The tube turns with a pencil's cap, drives its screw and stores spare leads. Datum: its front end, z = 0.

- Front bearing: fixed hub, 4.6 mm, to z = 2.8. Its groove has a 4.0 mm floor, a 0.35 mm flat centred on z = 1.43, and 45 degree flanks. The tube must be held here endwise. A spring of 4.7 mm inside diameter presses on the front end.
- Helix: 4.6 mm outside, z = 3.1 to 44.5, fixed to the tube.
- Store: floor disc 5.2 × 0.46 mm, front face at z = 44.7, then leads 35 mm long.
- Bush outside, from z = 43.9: front lip of 5.6 mm bore, 0.6 mm long, then 5.97 mm bore. It is pulled rearward at up to 11 N.
- Eraser holder: springy ferrule, 5.45 mm when free, 3 mm deep in the rear end. Pushes must not drive it deeper.
- Loads: 70 N endwise, 65 N mm.
- 100,000 a year.

Three things need holding inside a long thin tube, and forming does it without extra pieces. Brass C260 is ductile enough: drawn tube, 6 mm outside and 5.3 mm bore, nickel plated.

Over the helix the neck is swaged to 5.5 mm outside and 4.7 mm bore. That leaves 0.05 mm a side for solder, makes the bearing on the hub, and forms a step at 44.5 mm for the bush's lip.

Three rolled beads, each 0.3 mm deep, do the rest. The first runs in the hub's groove; 70 N over its 3.4 mm² of overlap is about 20 MPa. The second traps the floor disc against the neck's step. The third stops the eraser holder.

The length of 83.5 mm follows: the store is 35.3 mm long for 35 mm leads, and 3 mm remain for the ferrule. The mouth is countersunk to 5.7 mm to close the ferrule as it enters.

CAD program (CadQuery, mm):

```python
"""Drive tube."""

import math
import cadquery as cq

PLAY = 0.1
SHOULDER_AT = 20
HEX_L = 2.5
GROOVE_AT = 28
BRAKE_AT = SHOULDER_AT + HEX_L
BRAKE_L = 4
GUIDE_D = 3
STRIP_T = 0.7
SOLDER_GAP = 0.05  # the tin on the helix's outer face fills this, and solders every turn to the drive tube
HELIX_R = (GUIDE_D + STRIP_T) / 2 + PLAY
LEAD_IN = 60
TUBE_D, TUBE_BORE, TUBE_L, TUBE_MOUTH_D = 6, 5.3, 83.5, 5.7
NECK_D, NECK_BORE, NECK_L, STEP_L = 5.5, 2 * (HELIX_R + SOLDER_GAP) + STRIP_T, 44.5, 0.25
BEAD_H, BEAD_W, FLOOR_T = 0.3, 0.3, 0.46
TUBE_AT = BRAKE_AT + BRAKE_L
FLOOR_AT = TUBE_AT + NECK_L + STEP_L - PLAY / 2
STORE_AT = FLOOR_AT + FLOOR_T
STEM_L = 3
HOLDER_AT = TUBE_AT + TUBE_L - STEM_L


def half_section(*points):
    """A sketch to revolve, from (diameter, z) points."""
    return cq.Workplane("XZ").polyline([(d / 2, z) for d, z in points]).close()


def bead(d, z, width=BEAD_W):
    """The (diameter, z) points of a ring groove with flanks of 45 degrees."""
    return [(d, z - width / 2 - BEAD_H), (d - 2 * BEAD_H, z - width / 2), (d - 2 * BEAD_H, z + width / 2), (d, z + width / 2 + BEAD_H)]


floor_bead = STORE_AT - TUBE_AT + BEAD_W / 2 + BEAD_H - PLAY / 2
holder_bead = HOLDER_AT - TUBE_AT - BEAD_W / 2 - BEAD_H
mouth_l = (TUBE_MOUTH_D - TUBE_BORE) / 2 / math.tan(math.radians(LEAD_IN / 2))


def side(neck, d):
    return [(neck, 0), *bead(neck, GROOVE_AT - TUBE_AT), (neck, NECK_L), (d, NECK_L + STEP_L), *bead(d, floor_bead),
            *bead(d, holder_bead)]


outside = [*side(NECK_D, TUBE_D), (TUBE_D, TUBE_L)]
inside = [*side(NECK_BORE, TUBE_BORE), (TUBE_BORE, TUBE_L - mouth_l), (TUBE_MOUTH_D, TUBE_L)]

# straight knurl under the drive bush
result = half_section(*outside, *inside[::-1]).revolve(360, (0, 0, 0), (0, 1, 0))
```
